Front bearing plate of a hand clamp that grips pipe. One per head, 200 a year.

- Datum: pipe axis, y up; z = 0 on the gear housing's flat back, where the plate lies; z grows away from it.
- Four pillars at (±88.88, 165.93) and (±120, 92) clamp it there, each with a 9 mm spigot through it.
- Two sliding 12 mm studs at y 107, with flats 9 mm apart, travel from x ±13.6 to ±81.7. Their tips reach z 5, and the 12 mm thick rockers on them end at z 11.
- Two 8 mm lever pivots at (±60, 167) end at z 2. A wave washer needs 0.8 mm in front of the lever, which also ends at z 11.
- Gripping presses each stud down with 1,780 N and each pivot up with as much.
- Grit must be able to fall out.

Studs push down and pivots push up with equal force, so this plate mainly has to tie the two rows together. It is milled from 7075.

The critical place is the strip under each slot, 15 mm deep and 5 mm thick over an 83 mm span. With the stud in the middle and the ends taken as free, 1,780 × 83/4 = 37 N m gives 197 MPa, without counting the rib. 7075 has ample reserve there.

Most of the plate is 5 mm thick. A rib 18 mm wide round the slots rises to 10.9 mm, 0.1 mm short of the rockers, and alone guides the studs' flats, whose tips end at z 5. Round bosses at the pivots stop at 10.2 mm and leave the washer its 0.8 mm. Two windows between the rows save mass. The housing closes them behind, so grit falls out below, through the gap between this plate and the clamp's frame, whose face stands at z 23.5.

The part in build123d (millimetres):

```python
"""Tie plate."""

import functools
import math
from build123d import *

def polar(radius, angle, origin=(0, 0)):
    return (origin[0] + radius * math.cos(math.radians(angle)), origin[1] + radius * math.sin(math.radians(angle)))


def both_sides(*points):
    """Each point on the right, then its mirror image on the left."""
    return [(side * x, y) for x, y in points for side in (1, -1)]


LEAD_IN = 0.3  # chamfer at the mouth of each fit
HOUSING_BACK = -29
PIPE_MIN = 50
PIPE_MAX = 168
OVERTRAVEL = 3  # each jaw can be set this much inside the smallest pipe; play and spring take half of it at full grip
JAW_V = 25
JAW_OFFSET = 11  # the apex lies outboard of the rocker's pivot
ROCKER_Y = 107
ROCKER_BACK = -52
ROCKER_T = 12
STUD_FLATS = 9
TAIL = (30, 20)
TIE_T, TIE_EDGE, TIE_RIB_W = 5, 87.5, 18
CRANK, CRANK_OPEN, PAST_CENTRE, CRANK_BOSS_R = 12, 59, 3, 8.5
LEVER_SHUT = CRANK_OPEN + PAST_CENTRE
LINK_RISE = 28  # from the tail rollers to the crank pins
PIVOT_X = 60
PIVOT_Y = ROCKER_Y + TAIL[1] + LINK_RISE + CRANK
PIVOT_D = 8
PIVOTS = both_sides((PIVOT_X, PIVOT_Y))
WAVE_GAP = 0.8  # DIN 137 form A, 0.5 thick and 1.7 high when free, is pressed into this and keeps the open lever up
PILLAR_D = 12
PILLAR_SPIGOT_D = 9
STOP_ARM = 25
SHUT_STOP = polar(CRANK_BOSS_R + PILLAR_D / 2, 180 + LEVER_SHUT, polar(STOP_ARM, 90 + LEVER_SHUT, PIVOTS[1]))  # the lever shuts on a pillar
PILLARS = both_sides((-SHUT_STOP[0], SHUT_STOP[1]), (120, 92))


def module_x(pipe):
    """Where a rocker's pivot stands when its jaw grips that pipe."""
    return pipe / 2 / math.cos(math.radians(JAW_V)) - JAW_OFFSET


MODULE_TRAVEL = (module_x(PIPE_MIN) - OVERTRAVEL, module_x(PIPE_MAX))


def front(z):
    return Plane.XY.offset(z)


def back(z):
    """A plane that looks along -z; its y runs against the piece's."""
    return Plane((0, 0, z), x_dir=(1, 0, 0), z_dir=(0, 0, -1))


def flipped(points):
    return [(x, -y) for x, y in points]


def bores(plane, points, diameter, depth):
    with Locations(plane), Locations(*points):
        Cylinder(diameter / 2, depth, align=(Align.CENTER, Align.CENTER, Align.MAX), mode=Mode.SUBTRACT)


def seats(plane, points, diameter, depth):
    """Reamed or bored fits, with their lead-in."""
    bores(plane, points, diameter, depth)
    with Locations(plane), Locations(*points):
        Cone(diameter / 2, diameter / 2 + LEAD_IN, LEAD_IN, align=(Align.CENTER, Align.CENTER, Align.MAX), mode=Mode.SUBTRACT)


def pad(xs, ys, radius=0, mode=Mode.ADD):
    with Locations((sum(xs) / 2, sum(ys) / 2)):
        if radius:
            RectangleRounded(xs[1] - xs[0], ys[1] - ys[0], radius, mode=mode)
        else:
            Rectangle(xs[1] - xs[0], ys[1] - ys[0], mode=mode)


def discs(points, diameter, mode=Mode.ADD):
    with Locations(*points):
        Circle(diameter / 2, mode=mode)


def outline(*corners, mode=Mode.ADD):
    """A polygon of corners (x, y) or (x, y, radius), counter-clockwise."""
    face = Face(Wire.make_polygon([corner[:2] for corner in corners]))
    for x, y, radius in (corner for corner in corners if len(corner) == 3):
        face = face.fillet_2d(radius, [face.vertices().sort_by_distance((x, y, 0))[0]])
    add(face, mode=mode)


def symmetric(*corners):
    """The right half's corners, from the bottom up, and their mirror images."""
    return [*corners, *[(-x, *rest) for x, *rest in reversed(corners)]]


ROCKER_FRONT, TIE_BACK = ROCKER_BACK + ROCKER_T, HOUSING_BACK - TIE_T
TIE_RIB_FACE, TIE_SLOT = ROCKER_FRONT + 0.1, (MODULE_TRAVEL[0] - 7.5, MODULE_TRAVEL[1] + 7.5)


@functools.cache
def make_tie_plate():
    """Lies on the housing's back and closes the clamp's frame into a box: it bears the front ends of the pivot studs and of the modules' studs,
    and keeps cranks, rockers and modules in. Grit falls out between it and the frame.
    Here the housing's back is at z = -29 and z grows toward the housing, so the brief's z is -29 - z; x and y are the brief's."""
    (upper_x, upper_y), (lower_x, lower_y), top = *PILLARS[::2], ROCKER_Y + TIE_RIB_W / 2 + 3
    with BuildPart() as plate:
        with BuildSketch(front(TIE_BACK)):
            outline(*symmetric((lower_x - 14, TIE_EDGE, 8), (lower_x - 6, lower_y - 8, 6), (lower_x + 8, lower_y - 8, 7), (lower_x + 8, lower_y + 7, 7),
                               (upper_x + 8, top - 6, 8), (upper_x + 8, PIVOT_Y + 9, 8), (PIVOT_X - 6, PIVOT_Y + 9, 9), (5, top + 1, 6)))
            window = [(14, top, 3.2), (upper_x - 3, top, 6), (upper_x - 3, upper_y - 9, 6), (PIVOT_X - 9, upper_y - 9, 6)]
            outline(*window, mode=Mode.SUBTRACT)
            outline(*[(-x, y, radius) for x, y, radius in reversed(window)], mode=Mode.SUBTRACT)
        extrude(amount=TIE_T)
        with BuildSketch(front(TIE_BACK)):
            pad((-TIE_SLOT[1] - 3, TIE_SLOT[1] + 3), (ROCKER_Y - TIE_RIB_W / 2, ROCKER_Y + TIE_RIB_W / 2), 5)
        extrude(amount=TIE_RIB_FACE - TIE_BACK)
        with BuildSketch(front(TIE_BACK)):
            discs(PIVOTS, 16)
        extrude(amount=ROCKER_FRONT + WAVE_GAP - TIE_BACK)
        with BuildSketch(front(HOUSING_BACK)):
            for side in (1, -1):
                pad(sorted(side * x for x in TIE_SLOT), (ROCKER_Y - STUD_FLATS / 2, ROCKER_Y + STUD_FLATS / 2), 3.2)
        extrude(amount=TIE_RIB_FACE - HOUSING_BACK, mode=Mode.SUBTRACT)
        seats(back(ROCKER_FRONT + WAVE_GAP), flipped(PIVOTS), PIVOT_D, ROCKER_T)
        seats(back(TIE_BACK), flipped(PILLARS), PILLAR_SPIGOT_D, TIE_T)
    return plate.part


result = make_tie_plate()
```
